Design the moving contact of a robot elbow's end stop. It surrounds a urethane ring under the outer arm and passes a blow into it.

- Datum: the arm's underside, heights positive upward.
- The ring is 45 mm across and 14 mm long, from -3.8 to 10.2 mm, on a fixed pin. It gives 6 mm sideways.
- A fixed steel boss, 20 mm across, reaches up to -0.7 mm. Contact must come when the centres are 37.5 mm apart.
- The arm below has its face at -6 mm.
- The recess above is 68 mm across, with its roof at 11.5 mm.
- The blow is about 13 kN, from either side.
- The part must stay up without separate fasteners.
- Yearly need: 1,500.

The boss overlaps the urethane by only 3.1 mm of its 14 mm height. A stiff steel tyre is needed to bring the whole ring into play. It is turned from 42CrMo4, as the boss strikes it along a line, then hardened and tempered, zinc plated and baked.

Contact at 37.5 mm fixes the outside: 2 × (37.5 − 10) = 55 mm. In the 68 mm recess this leaves 6.5 mm all round for the ring's 6 mm of give.

The bore is 44.6 mm, so it grips the 45 mm ring by 0.4 mm. At the top a lip 1 mm thick closes in to 40 mm and rests on the ring's end, so the tyre hangs there even if the grip relaxes. The wall is 5.2 mm.

The height is 16.5 mm. That ends 0.3 mm under the recess's roof and 0.7 mm above the lower arm, so the tyre rubs on neither as the arms swing. In a blow the boss pushes 6.2 mm below the ring's middle, and the tyre tips by about 1°, until the roof and the lower arm hold it with up to 1.5 kN each. The ring is still squeezed over its whole height.

The wall would be too weak in plain bar. Against the ring's spread support, 13 kN bends it with about 0.2 × 13,000 × 24.9 = 65,000 N mm. Over 16.5 × 5.2² / 6 = 74 mm³ that is about 870 MPa. The boss also strikes about 6 mm below the wall's middle, which twists the wall on each side with up to 13,000 × 6 / 2 = 39,000 N mm. Over a twisting modulus of about 120 mm³ that is 325 MPa of shear, and √(870² + 3 × 325²) makes about 1,040 MPa in all. 42CrMo4 bar of this size yields at about 650 MPa even when bought hardened and tempered, so a full blow would bend the tyre out of round. It is therefore hardened and tempered to 40–44 HRC after turning. It then yields above 1,100 MPa, so even this peak at the wall's faces leaves it round. Steel as hard as this can turn brittle from the hydrogen of zinc plating, so the tyre is baked straight after it. A full blow will still leave a shallow mark where the boss strikes.

The model, in FreeCAD:

```python
"""Buffer tyre. Hangs on the urethane ring by its lip. z = 0 is its lower end, 5.3 mm below the outer arm's underside"""

import FreeCAD as App
import Part
from FreeCAD import Vector

TYRE_D = 55
TYRE_LIP = 1
CUSHION_D, CUSHION_H, CUSHION_Z, CUSHION_GRIP = 45, 14, 1.5, 0.4  # about 38 J in 6 mm
TYRE_H = CUSHION_Z + CUSHION_H + TYRE_LIP

edge = 0.3
outer = TYRE_D / 2
bore = (CUSHION_D - CUSHION_GRIP) / 2
lip = (CUSHION_D - 5) / 2

# 42CrMo4, hardened and tempered to 40-44 HRC after turning, then zinc plated and baked
BUFFER_TYRE = [
    (outer - edge, 0),
    (outer, edge),
    (outer, TYRE_H - edge),
    (outer - edge, TYRE_H),
    (lip + edge, TYRE_H),
    (lip, TYRE_H - edge),
    (lip, TYRE_H - TYRE_LIP + edge),
    (lip + edge, TYRE_H - TYRE_LIP),
    (bore, TYRE_H - TYRE_LIP),
    (bore, edge),
    (bore + edge, 0),
]

profile = [Vector(r, 0, z) for r, z in BUFFER_TYRE]
section = Part.Face(Part.makePolygon(profile + profile[:1]))

result = section.revolve(Vector(0, 0, 0), Vector(0, 0, 1), 360)
Part.show(result)
```
